- Cover under the rollers at one end of a vehicle's deck; keeps dust and fingers from the gear below.
- Datum: the vehicle's centre. Seen from above, x to the right, end wall at the bottom, y −727. The other end's cover stops at y +2, so stop at y −2. Sizes in mm.
- Side walls: flanges at x ±563 to ±593, M5 threads at x ±575, y −40, −360, −650.
- Rising stop blades: inner faces x ±627, out to y −470. Beyond them, panel edges at x ±636.5.
- Chains run below, outside the side walls; no gap over 4.
- A drive chain comes up at x −562 to −462, y −688 to −703. A chain guard shuts it in from above, from y −672 out to the end wall; the guard's sill is welded onto this cover at y −670 to −683.5.
- Lid posts, M5: x 0, ±159, ±317.5, ±476; y −645.
- M22 sensors: (476, −400), (618, −560).
- Fitters reach the gear below between the rollers, 108 apart.
- 200 a year.

A cover that carries only lids and the odd hand can be thin: 1.52 mm DC01, laser-cut and bent. Both ends fold down by 20 mm to stiffen it. These flanges stop at x ±558, so they drop between the side walls' flanges.

The plan follows the neighbours. Beside the blades the sheet ends at x ±625, 2 mm short of them. Beyond y −472.5 it widens to ±635, close to the panels. At the middle joint, two tabs run out over the chains, where the bend's end would otherwise leave a wider hole.

A notch in the outer edge lets the drive chain through. Five openings, 80 by 560 mm, lie between the rollers and give a hand access to the gear; the lids above close them.

The posts get clinch nuts, since 1.5 mm can't hold an M5 thread. The screw holes are 6.5 mm, so the pan can shift 0.75 mm any way to even out its gaps.

The part in FreeCAD (millimetres):

```python
"""Rear pan."""

import FreeCAD as App
import Part
from FreeCAD import Vector
from math import cos, radians

PANEL_T = 1.52
FRAME_T = 3.04
COVER_R = 2
CLEARANCE = {3: 3.4, 4: 4.5, 5: 5.5, 6: 6.6, 8: 9, 10: 11, 12: 12.5, 16: 17, 22: 22.5}  # holes for screws and panel fittings
CLINCH_HOLE = {4: 5.4, 5: 6.4, 6: 8.7}
BULKHEAD_Y = 730  # half the frame's length
WALL_X = 593
WALL_FLANGE = 30
INNER_Y = BULKHEAD_Y - FRAME_T
CHAIN_PITCH = 12.7
ROLLERS = 8
ROLLER_PITCH = 12.5 * CHAIN_PITCH
ROLLER_TEETH = 13
GEARMOTOR_Y = 672
PAN_X = 625
PAN_FLANGE = 20
PAN_SCREW_X = 575
PAN_SCREW_Y = (40, 360, 650)
GUARD_DEPTH = 58
LID_SCREW_Y = 645
PAN_SLOT = (80, 560)
PAN_SLOT_Y = 345
GUARD_GAP = 2.5
PAN_WING_X = 635
ROLLER_X = [(k - (ROLLERS - 1) / 2) * ROLLER_PITCH for k in range(ROLLERS)]
GAP_X = [(a + b) / 2 for a, b in zip(ROLLER_X, ROLLER_X[1:])]
CHAIN_ANGLE = 1.5 * 360 / ROLLER_TEETH  # rise of the motor's chain
GEARMOTOR_X = ROLLER_X[-1] - ROLLER_PITCH * cos(radians(CHAIN_ANGLE))
STOP_HALF_L = 470
PHOTOCELL_Y = 400
EDGE_CELL_AT = (618, -560)  # between the load's edge and the stop plate: clear only when the load is home or gone
SIDES = (-1, 1)
LID_PILLARS = [Vector(x, -LID_SCREW_Y, PANEL_T) for x in GAP_X]
PHOTOCELLS = [Vector(*at, PANEL_T) for at in ((GAP_X[-1], -PHOTOCELL_Y), EDGE_CELL_AT)]
PAN_SCREWS = [Vector(side * PAN_SCREW_X, -y, PANEL_T) for side in SIDES for y in PAN_SCREW_Y]


def folded(points, length, t, radius):
    """Folded sheet along x with its top at z = t; radius is the inside radius of all bends."""
    sheet = Part.Face(Part.makePolygon(points + points[:1])).extrude(Vector(length, 0, 0))
    for z, r in ((t, radius + t), (0, radius)):
        bends = [e for e in sheet.Edges if abs(e.Length - length) < 1e-4 and abs(e.CenterOfMass.z - z) < 1e-4]
        sheet = sheet.makeFillet(r, bends)
    return sheet


def holes(places, d, reach=14):
    """Through holes in line with places."""
    return [Part.makeCylinder(d / 2, 2 * reach, place - Vector(0, 0, reach)) for place in places]


chain_way = True

near, far, inset = -2, 2 - INNER_Y, PANEL_T + COVER_R + 2
flange_x = WALL_X - WALL_FLANGE - 5

section = [
    Vector(-flange_x, near, -PAN_FLANGE),
    Vector(-flange_x, near, PANEL_T),
    Vector(-flange_x, far, PANEL_T),
    Vector(-flange_x, far, -PAN_FLANGE),
    Vector(-flange_x, far + PANEL_T, -PAN_FLANGE),
    Vector(-flange_x, far + PANEL_T, 0),
    Vector(-flange_x, near - PANEL_T, 0),
    Vector(-flange_x, near - PANEL_T, -PAN_FLANGE),
]
pan = folded(section, 2 * flange_x, PANEL_T, COVER_R)

plates = [
    Part.makeBox(2 * PAN_X, near - far - 2 * inset, PANEL_T, Vector(-PAN_X, far + inset, 0)),
    Part.makeBox(2 * PAN_WING_X, -far - inset - STOP_HALF_L - GUARD_GAP, PANEL_T, Vector(-PAN_WING_X, far + inset, 0)),
]
tab_l = PAN_X - WALL_X + WALL_FLANGE
for side in SIDES:  # two tabs shut the joint of the pans over the stop chains
    tab_x = side * (PAN_X + WALL_X - WALL_FLANGE) / 2
    plates.append(Part.makeBox(tab_l, inset, PANEL_T, Vector(tab_x - tab_l / 2, near - inset, 0)))
pan = pan.multiFuse(plates).removeSplitter()

cuts = []
if chain_way:
    cuts.append(Part.makeBox(WALL_X - GEARMOTOR_X, GUARD_DEPTH, 4 * PAN_FLANGE,
                             Vector(-WALL_X, -GEARMOTOR_Y - 8 - GUARD_DEPTH, -2 * PAN_FLANGE)))
for x in GAP_X[1:-1]:  # under the lids
    slot = Part.makeBox(*PAN_SLOT, PANEL_T, Vector(x - PAN_SLOT[0] / 2, -PAN_SLOT_Y - PAN_SLOT[1] / 2, 0))
    cuts.append(slot.makeFillet(20, [e for e in slot.Edges if abs(e.Length - PANEL_T) < 1e-4]))
cuts += holes(LID_PILLARS, CLINCH_HOLE[5])
cuts += holes(PAN_SCREWS, CLEARANCE[5] + 1)
cuts += holes(PHOTOCELLS, CLEARANCE[22])

result = pan.cut(cuts).removeSplitter()
Part.show(result)
```
